People and an operating lever move a 600 V breaker through this part, which sits on a live steel yoke, so it must insulate as well as push; 2,000 are needed a year. From the yoke's pivot (mm), the yoke's flat top, 18 wide, is at radius 50.5 and offers an M4 screw from below, 6 mm of it beyond that face. The part swings from 16.5° on the ON side to 13.6° on the OFF side under a cover hollowed to radius 54.9 and 35 wide, whose slot, 24 wide, runs from 23 on the ON side to 25.5 on the OFF side and must stay closed throughout; the cover's rim is at 59, and the lever pushes along a line 67 above the pivot with up to 225 N through a gap 11.7 wide.

Phenolic insulates and stays stiff when warm, so the toggle is pressed from it in one piece round a brass M4 insert. The insert opens only toward the yoke and ends at 58.5, with about 2 of phenolic beside it and over 20 above.

A curved shield, radius 51.5 to 54.5 and 30 wide, closes the slot. The slot's OFF end lies at 28°, and at ON the shield has moved 16.5° away from it, so it needs 44° on that side; it has nearly 47° on both.

The finger is about 9 thick, to fit the lever's gap, and 21 wide in the 24 slot. At the ON end the lever pushes 67 / cos 16.5° = 69.9 up the finger, 10.4 above its root, which is 9.8 thick: 225 x 10.4 / (21 x 9.8² / 6) = 7 MPa. The finger runs on to 81, so it stands 22 above the rim for a hand.

Underneath, two lips 3 deep straddle the yoke, so the single screw need not resist turning.

CAD program (build123d, mm):

```python
"""Toggle. The shield closes the cover's slot in every position."""

from math import cos, radians, sin
from build123d import *

CUT, KEEP = Mode.SUBTRACT, Mode.INTERSECT
XY = Plane.XY
XZ = Plane.XZ


def span(size, middle=0):
    return middle - size / 2, middle + size / 2


def turned(point, about, angle):
    """A point of a plane, turned about another."""
    x, y, a = point[0] - about[0], point[1] - about[1], radians(angle)
    return about[0] + x * cos(a) - y * sin(a), about[1] + x * sin(a) + y * cos(a)


def polar(start, length, angle):
    return turned((start[0] + length, start[1]), start, angle)


DRAFT = 0.6  # degrees, unless a moulding has its own
M4 = (4, 0.7)
INSERT_D, INSERT_L, INSERT_WAIST = 6.5, 8, (2, 0.5)  # moulded-in brass, M4; its groove's width and depth
EDGE_R = 1
YOKE_W = 18
YOKE_H = 50.5
TOGGLE_T, TOGGLE_W, TOGGLE_R = 9, 21, 81
TOGGLE_PANEL, TOGGLE_PANEL_DEEP = (4.5, 16), 0.4  # sunk in its tip
SHIELD_R, SHIELD_W, SHIELD_ANGLE = (51.5, 54.5), 30, 47.5
SADDLE_L, SADDLE_W, SADDLE_H = 23, 24, YOKE_H - 3


def level(plane, at):
    """The plane, moved to a coordinate of the axis that it is square to."""
    return plane.offset(at * sum(plane.z_dir))


def pull(sketch, plane, ends, mode, taper=0):
    way = plane.z_dir * sum(plane.z_dir) * (1 if ends[1] > ends[0] else -1)
    faces = [f if f.normal_at().dot(way) > 0 else -f for f in sketch.faces()]
    extrude(faces, abs(ends[1] - ends[0]), dir=way, taper=taper, mode=mode)


def plate(corners, ends, plane=XY, mode=Mode.ADD, taper=0):
    """Extrudes an outline; a corner's third number is its radius."""
    if sum(a[0] * b[1] - a[1] * b[0] for a, b in zip(corners, corners[1:] + corners[:1])) < 0:
        corners = corners[::-1]
    with BuildSketch(level(plane, ends[0])) as sketch:
        with BuildLine():
            Polyline([c[:2] for c in corners], close=True)
        make_face()
        for c in corners:
            if len(c) > 2 and c[2]:
                fillet(sketch.vertices().sort_by_distance((*c[:2], 0))[0], c[2])
    pull(sketch.sketch, plane, ends, mode, taper)


def block(xs, ys, ends, mode=Mode.ADD, taper=0, r=0, plane=XY):
    plate([(xs[0], ys[0], r), (xs[1], ys[0], r), (xs[1], ys[1], r), (xs[0], ys[1], r)], ends, plane, mode, taper)


def rounds(centres, d, ends, plane=XY, mode=Mode.ADD, taper=0):
    with BuildSketch(level(plane, ends[0])) as sketch:
        with Locations(*centres):
            Circle(d / 2)
    pull(sketch.sketch, plane, ends, mode, taper)


def holes(centres, d, ends, plane=XY, taper=0):
    rounds(centres, d, ends, plane, CUT, taper)


def pads(centres, length, width, ends, mode=Mode.ADD, r=0):
    """A pattern of drafted blocks of one size."""
    with BuildSketch(XY.offset(ends[0])) as sketch:
        with Locations(*centres):
            Rectangle(length, width)
        if r:
            fillet(sketch.vertices(), r)
    pull(sketch.sketch, XY, ends, mode, DRAFT)


def pockets(centres, length, width, ends, r=0):
    pads(centres, length, width, ends, CUT, r)


def lathe(profile):
    """Revolves (radius, z) corners about Z."""
    with BuildSketch(XZ) as sketch:
        with BuildLine():
            Polyline(profile, close=True)
        make_face()
    revolve(sketch.sketch, Axis.Z)


def insert(bored=True):
    """A knurled brass bush, from Z = 0 down; its waist anchors it in the moulding."""
    r, (low, high) = INSERT_D / 2, span(INSERT_WAIST[0], -INSERT_L / 2)
    waist, bore = r - INSERT_WAIST[1], bored * M4[0] / 2
    with BuildPart() as bush:
        lathe([(bore, 0), (r, 0), (r, high), (waist, high), (waist, low), (r, low), (r, -INSERT_L), (bore, -INSERT_L)])
    return bush.part


def insert_rooms(centres, top):
    add([Pos(*centre, top) * insert(bored=False) for centre in centres], mode=CUT)


def both_sides(half):
    """An outline from its right half."""
    return half + [(-c[0], *c[1:]) for c in half[::-1]]


AXIS = [(0, 0)]

inner, outer = SHIELD_R
edge, low = polar((0, 0), outer, 90 - SHIELD_ANGLE)
with BuildPart() as finger:
    plate(both_sides([(TOGGLE_T / 2 + 4, outer - 1.5), (TOGGLE_T / 2 + 0.4, outer + 5, 6), (TOGGLE_T / 2 - 0.5, TOGGLE_R)]), span(TOGGLE_W + 1), XZ)
    block(span(3 * TOGGLE_T), span(TOGGLE_W + 0.3), (outer - 1.5, TOGGLE_R), KEEP, DRAFT)
    fillet(finger.edges().group_by(Axis.Z)[-1], 1.5)
    pockets(AXIS, *TOGGLE_PANEL, (TOGGLE_R, TOGGLE_R - TOGGLE_PANEL_DEEP), EDGE_R)
with BuildPart() as toggle:
    rounds(AXIS, 2 * outer, span(SHIELD_W), XZ)
    holes(AXIS, 2 * inner, span(SHIELD_W), XZ)
    block(span(2 * edge - 1), span(SHIELD_W), (low - 1, outer), KEEP, DRAFT)
    block(span(SADDLE_L), span(SADDLE_W), (inner + 0.5, SADDLE_H), taper=DRAFT)
    block(span(YOKE_W + 0.2), span(SHIELD_W), (SADDLE_H, YOKE_H), CUT, DRAFT)
    add(finger.part)
    insert_rooms(AXIS, YOKE_H + INSERT_L)

result = toggle.part
```
